Two scrubbing rollers, 140 mm in diameter, turn side by side under this cover, which also ties their end plates together and carries the whole brush deck. Datum: midway between the rollers, at axle height. The axles lie 80 ahead and 80 behind; the end plates' inner faces are 808 apart.

Lift lugs stand on top at 176 each side. An actuator of 1,500 N acts through a seat on top, with two M8 pins 50 each side, 70 ahead. A 12 mm water pipe enters 45 left, 141 ahead. In front, the side-brush arms pivot 205 ahead, on lugs that join the cover from 33 to 45 up, and their tails stop against it, from 6 below axle height up to it. Behind, tray supports join it from 32 to 70 up, and grit must fly into the tray over a lip 4 up. Everything is wet with detergent; 300 a year.

The rollers set the section: a channel 316 mm over its walls with its top 80 above the axles. That leaves 7 mm over the bristles and 5 mm in front. It is 3 mm stainless 304, laser-cut and bent twice, because detergent water wets it all day and a painted edge would chip under the grit.

The two walls differ on purpose. The front one runs down to 30 below the axles, so the brush arms' tails have sheet to stop against. The rear one ends 30 above them: enough for the tray supports, with a 26 mm gap over the tray's lip for the grit.

The length is 808, so the end plates close the channel and are welded to it. Two 9 mm holes clear the guide pins' ends, whose thread is in the seat above, and a 12.4 mm hole passes the water pipe. This last hole is drilled after bending: its edge lies 3.8 mm from the start of the front bend, less than twice the sheet's thickness, so the bend would pull a laser-cut hole oval, and the pipe has only 0.2 mm all round.

The part in build123d (millimetres):

```python
"""Deck hood, drawn where it stands in the machine with the deck raised: x to the right, y ahead, z up from the floor. The brief's datum is at x = 0, y = 690, z = 120."""

import math
from build123d import *

SIDES = (1, -1)  # right, left
CLEAR = {3: 3.4, 4: 4.5, 5: 5.5, 6: 6.6, 8: 9, 10: 11}  # clearance holes, ISO 273 medium
DECK_Y, DECK_X, DECK_SIDE_T, DECK_T, DECK_TOP, DECK_HALF = 690, 410, 6, 3, 200, 158
GUIDE_X = 50
RAM_Y = 760
SPRAY_AT = (831, 181)
NIPPLE_X = -45


def level(z):
    return Plane.XY.offset(z)


def side(x):
    """Sketched in y and z; its normal is +x."""
    return Plane.YZ.offset(x)


def path(points, closed=False):
    """A line through corners (u, v). A third number rounds the corner, or chamfers it if it is negative."""
    spots, cuts = [Vector(p[0], p[1]) for p in points], []
    for k, (spot, point) in enumerate(zip(spots, points)):
        r = point[2] if len(point) > 2 and (closed or 0 < k < len(points) - 1) else 0
        if not r:
            cuts.append((spot, None, spot))
            continue
        back, on = (spots[k - 1] - spot).normalized(), (spots[(k + 1) % len(spots)] - spot).normalized()
        half = math.acos(back.dot(on)) / 2
        reach = r / math.tan(half) if r > 0 else -r
        crown = spot + (back + on).normalized() * (r / math.sin(half) - r) if r > 0 else None
        cuts.append((spot + back * reach, crown, spot + on * reach))
    edges = []
    for k, (start, crown, end) in enumerate(cuts):
        if (end - start).length > 1e-6:
            edges.append(Edge.make_line(start, end) if crown is None else Edge.make_three_point_arc(start, crown, end))
        following = cuts[(k + 1) % len(cuts)][0]
        if (closed or k < len(cuts) - 1) and (following - end).length > 1e-6:
            edges.append(Edge.make_line(end, following))
    return Wire(edges)


def beside(points, distance):
    """The same corners, a distance to the left, with concentric radii."""
    spots, out = [Vector(p[0], p[1]) for p in points], []
    ways = [(b - a).normalized() for a, b in zip(spots, spots[1:])]
    for k, (spot, point) in enumerate(zip(spots, points)):
        before, after = ways[max(k - 1, 0)], ways[min(k, len(ways) - 1)]
        shift = Vector(0, 0, 1).cross(before + after) * (distance / (1 + before.dot(after)))
        r = point[2] - math.copysign(1, before.cross(after).Z) * distance if len(point) > 2 else 0
        out.append((spot.X + shift.X, spot.Y + shift.Y, r))
    return out


def plate(plane, outline, thickness, mode=Mode.ADD):
    extrude(plane * Face(path(outline, True)), thickness, dir=plane.z_dir, mode=mode)


def bent(plane, line, thickness, width):
    """Sheet along a middle line, from the plane to a width."""
    plate(plane, beside(line, thickness / 2) + beside(line, -thickness / 2)[::-1], width)


def rods(plane, spots, d, length, mode=Mode.ADD):
    extrude([plane * Pos(u, v) * Face(Wire.make_circle(d / 2)) for u, v in spots], length, dir=plane.z_dir, mode=mode)


def holes(plane, spots, d, depth):
    rods(plane, spots, d, depth, Mode.SUBTRACT)


t, half = DECK_T, DECK_X - DECK_SIDE_T
rear, front, top = DECK_Y - DECK_HALF + t / 2, DECK_Y + DECK_HALF - t / 2, DECK_TOP - t / 2
with BuildPart() as hood:
    bent(side(-half), [(rear, 150), (rear, top, 4 + t / 2), (front, top, 4 + t / 2), (front, 90)], t, 2 * half)
    holes(level(DECK_TOP), [(s * GUIDE_X, RAM_Y) for s in SIDES], CLEAR[8], -t)
    holes(level(DECK_TOP), [(NIPPLE_X, SPRAY_AT[0])], 12.4, -t)

result = hood.part
```
